Weed, line and gravel must be kept off a bait boat's 42 mm propeller, which still needs a free flow of water. Take the middle of the propeller on its shaft axis as datum. The hull offers a flat face 31 mm above it, with pilot holes for 2.9 mm tapping screws 18.5 mm forward and 14 mm to each side, and a 2.3 mm locating hole 34.5 mm forward on the centreline. The hull's wall stands 44.5 mm forward, and a shaft housing 29 mm across begins at 32.5 mm. The propeller is drawn off aft with this part in place. The keel lies 22 mm below the axis, and a laden boat set down on its stern quarter can put 25 N on this part from below. We need 4,000 a year.

The propeller must come out aft, so the guard is a tunnel open behind: a ring of 52 mm behind, widening to 61 mm in front, with 2 mm walls. That leaves about 3 mm round the blade tips.

Water enters through a grille in the front, four slots in the underside and two windows in each flank. With an open front, 10 to 14 mm would be free round the shaft housing; flank windows without bars would be 9 to 20 mm wide, and a single middle slot 12 mm. Weed, line and gravel would come in there. So the grille has a ring of 40 mm bore, which leaves 5.5 mm round the housing, and bars that leave at most 7 mm outside the ring. A bar of 1.5 mm splits each flank's opening, and another the middle slot. No gap ahead of the blades or beside them is over 7.5 mm. The grille takes about 310 of the front's 1,870 mm² and leaves 1,560, against a propeller disc of 1,385 mm²; the slots and windows add to that. The outer slots stay 7.5 mm wide, since the screws go in through them. Finer gravel, thin weed and a loose end of line can pass even these, and gravel over 3 mm can jam at the blade tips. That part of the need stays unmet; what gets in is cleared by drawing the propeller off. The aft end also stays open, 47 mm across, for the propeller to come out. Its stream keeps weed and gravel out there while it drives ahead, but running astern would draw them in, so the controller must drive it ahead only. The underside is cut flat about 27 mm below the axis, lower than the keel, so the boat stands on a face and not on a round edge.

A hollow pylon rises to the hull's flat and takes the two screws. A small peg ahead of them finds the locating hole and keeps the guard square. It is moulded in ABS: the mould's halves form the outside and windows, one slide from the front cores the bore, and a short one forms the aft edge. A grille in one piece with the guard would lock the front slide in. So the front 2 mm, rim and bars, are moulded apart in ABS as a flat plate and solvent-welded on, in a jig that holds the outlines flush. The joint has about 400 mm², so 25 N from below puts only 0.06 MPa on it.

CAD program (FreeCAD, mm):

```python
"""Guard. X runs forward from its aft edge, 21.5 mm behind the middle of the propeller; Z runs up from the shaft axis.
Only AXIS_Z and GUARD_LAND_Z are heights in the boat: the shaft axis and the hull's flat, 31 mm apart."""

import math
import FreeCAD as App
import Part
from FreeCAD import Vector

WALL = 2.2  # the pylon's roof, under the hull's flat
DRAFT = 1
CORE_DRAFT = 0.5  # the pylon's hollow
PILOT_D = 2.3
CLEAR_D = 3.2
AXIS_Z = -102
GUARD_L, GUARD_RAKE, GUARD_FRONT_D, GUARD_REAR_D, GUARD_T, GUARD_FLAT = 65, 11, 61, 52, 2, 27  # its front is raked back from the hull
GUARD_RING, GUARD_WINDOW, GUARD_FLANK = 41, 20, 6.8  # where the front ring and the windows begin; the width of each flank window
GRILLE_T, GRILLE_D, GRILLE_PITCH, GUARD_BAR = 2, 40, 8.5, 1.5  # the grille's thickness, the bore of its ring round the housing, the pitch of its upright bars; the width of a bar
GUARD_LAND_Z = -71
GUARD_SCREW_X = 40
GUARD_SCREW_Y = 14
GUARD_PEG_X = 56
SIDES = (1, -1)


def lean(height, angle=DRAFT):
    """How far a drafted face moves over a height."""
    return abs(height) * math.tan(math.radians(angle))


def polygon(points):
    """A closed wire through the points."""
    points = [Vector(*p) for p in points]
    return Part.makePolygon(points + points[:1])


def oblong(x, length, width, radius, z, grow=0, y=0):
    """A rectangle with round corners at height z, grown all round."""
    r = radius + grow
    dx, dy = length / 2 + grow - r, width / 2 + grow - r
    corners = ((dx, dy, 0), (-dx, dy, 90), (-dx, -dy, 180), (dx, -dy, 270))
    arcs = [Part.makeCircle(r, Vector(x + cx, y + cy, z), Vector(0, 0, 1), a, a + 90) for cx, cy, a in corners]
    edges = []
    for arc, following in zip(arcs, arcs[1:] + arcs[:1]):
        edges += [arc, Part.makeLine(arc.valueAt(arc.LastParameter), following.valueAt(following.FirstParameter))]
    return Part.Wire(edges)


def posts(spots, d, tip, root):
    """Posts or core pins, d across, between heights tip and root."""
    return [Part.makeCylinder(d / 2, abs(root - tip), Vector(x, y, min(tip, root))) for x, y in spots]


def both(spots):
    """Places on the port side, with their twins to starboard."""
    return [(x, side * y) for side in SIDES for x, y in spots]


PYLON_X, PYLON_HALF, GUARD_CEILING = 31, GUARD_SCREW_Y + 3.4, GUARD_LAND_Z - AXIS_Z - WALL


def guard_body(wall=0, past=0):
    """The guard's two rings, the cone between them and the pylon; with wall, its bore, which runs past its front."""
    rear, front, top = GUARD_REAR_D / 2 - wall, GUARD_FRONT_D / 2 - wall, GUARD_CEILING if wall else GUARD_LAND_Z - AXIS_Z
    half, end = PYLON_HALF + GUARD_T - wall, GUARD_L + past
    outline = [(0, 0), (0, rear - 0.4), (GUARD_WINDOW - 1, rear), (GUARD_RING, front - 0.7), (GUARD_L, front)]
    if past:
        outline.append((end, front + lean(past)))
    outline.append((end, 0))
    body = Part.Face(polygon([(x, y, 0) for x, y in outline])).revolve(Vector(0, 0, 0), Vector(1, 0, 0), 360)

    flat = [(0, -rear + 0.1), (0, -40), (end, -40), (end, wall - GUARD_FLAT - (GUARD_FLAT - GUARD_REAR_D / 2 + 0.1) * past / GUARD_L)]
    body = body.cut(Part.Face(polygon([(x, -30, z) for x, z in flat])).extrude(Vector(0, 60, 0)))

    start = PYLON_X + wall
    if wall:
        sections = []
        for x, grow in ((start, -lean(GUARD_L - start, CORE_DRAFT)), (end, lean(past, CORE_DRAFT))):
            sections.append(polygon([(x, -half - grow, 10), (x, half + grow, 10), (x, half + grow, top), (x, -half - grow, top)]))
    else:
        middle, length = (start + GUARD_L + 2) / 2, GUARD_L + 2 - start
        sections = [oblong(middle, length, 2 * half, 1.5, top), oblong(middle, length, 2 * half, 1.5, 10, lean(top - 10))]
    pylon = Part.makeLoft(sections, True, True)
    return body.fuse(pylon).removeSplitter()


def guard_front(r, end):
    """What lies ahead of the guard's raked front, within r of the shaft and as far as x = end."""
    rake = lambda z: GUARD_L + (z - GUARD_LAND_Z + AXIS_Z) * math.tan(math.radians(GUARD_RAKE)) - 1
    side = polygon([(rake(-r), -r, -r), (end, -r, -r), (end, -r, r), (rake(r), -r, r)])
    return Part.Face(side).extrude(Vector(0, 2 * r, 0))


def guard_bore():
    """The guard's bore, less the bars of the grille. The front GRILLE_T of the guard, rim and bars, is moulded apart and welded on; it is drawn in place."""
    length, forward = 2 * GUARD_L, Vector(1, 0, 0)
    uprights = [Part.makeBox(length, GUARD_BAR, 80, Vector(0, i * GRILLE_PITCH - GUARD_BAR / 2, -40)) for i in (-1.5, -0.5, 0.5, 1.5)]
    level = Part.makeBox(length, 80, GUARD_BAR, Vector(0, -40, -GUARD_BAR / 2))
    ring = Part.makeCylinder(GRILLE_D / 2 + GUARD_BAR, length, Vector(0, 0, 0), forward)
    bars = level.multiFuse(uprights + [ring])
    bars = bars.cut(Part.makeCylinder(GRILLE_D / 2, length, Vector(0, 0, 0), forward)).removeSplitter()
    bars = bars.common(guard_front(GUARD_FRONT_D, length).translated(Vector(-GRILLE_T, 0, 0)))
    return guard_body(GUARD_T, 1).cut(bars).removeSplitter()


def guard_windows():
    """Four slots on the keel side, two windows in each flank and a notch in the aft edge."""
    top, foot = -12, -34
    grow = lean(top - foot)
    windows = []
    # the bar between the middle two is 1.5 at the underside
    for length, width, offset in ((15, 4.7, 3.35), (26, 7, GUARD_SCREW_Y)):
        for x, y in both([(GUARD_WINDOW + 1 + length / 2, offset)]):
            windows.append(Part.makeLoft([oblong(x, length, width, 0.8, top, 0, y), oblong(x, length, width, 0.8, foot, grow, y)], True, True))
    notch = []
    for z, g in ((top, 0), (foot, grow)):
        notch.append(polygon([(-1.5 - g, -3 - g, z), (1.5 + g, -3 - g, z), (1.5 + g, 3 + g, z), (-1.5 - g, 3 + g, z)]))
    windows.append(Part.makeLoft(notch, True, True))
    for side in SIDES:
        first = GUARD_WINDOW + 0.7
        second = first + GUARD_FLANK + GUARD_BAR + 0.6  # draft thins the bar between them to GUARD_BAR at its foot
        flank = lambda z, x: oblong(x + GUARD_FLANK / 2, GUARD_FLANK, 14, 0.8, z, lean(z), side * 28.8)
        windows.append(Part.makeLoft([flank(-20, first), flank(0, first), flank(22, first)], True, True))
        windows.append(Part.makeLoft([flank(-20, second), flank(-4, second)], True, True))
    return windows


guard = guard_body().cut(guard_front(GUARD_FRONT_D, 2 * GUARD_L))
guard = guard.multiFuse(posts([(GUARD_PEG_X, 0)], PILOT_D - 0.2, GUARD_CEILING + WALL + 2.5, GUARD_CEILING + 1)).removeSplitter()
guard = guard.cut([guard_bore(), *guard_windows(), *posts(both([(GUARD_SCREW_X, GUARD_SCREW_Y)]), CLEAR_D, GUARD_CEILING, GUARD_CEILING + 4)])

result = guard.removeSplitter()
Part.show(result)
```
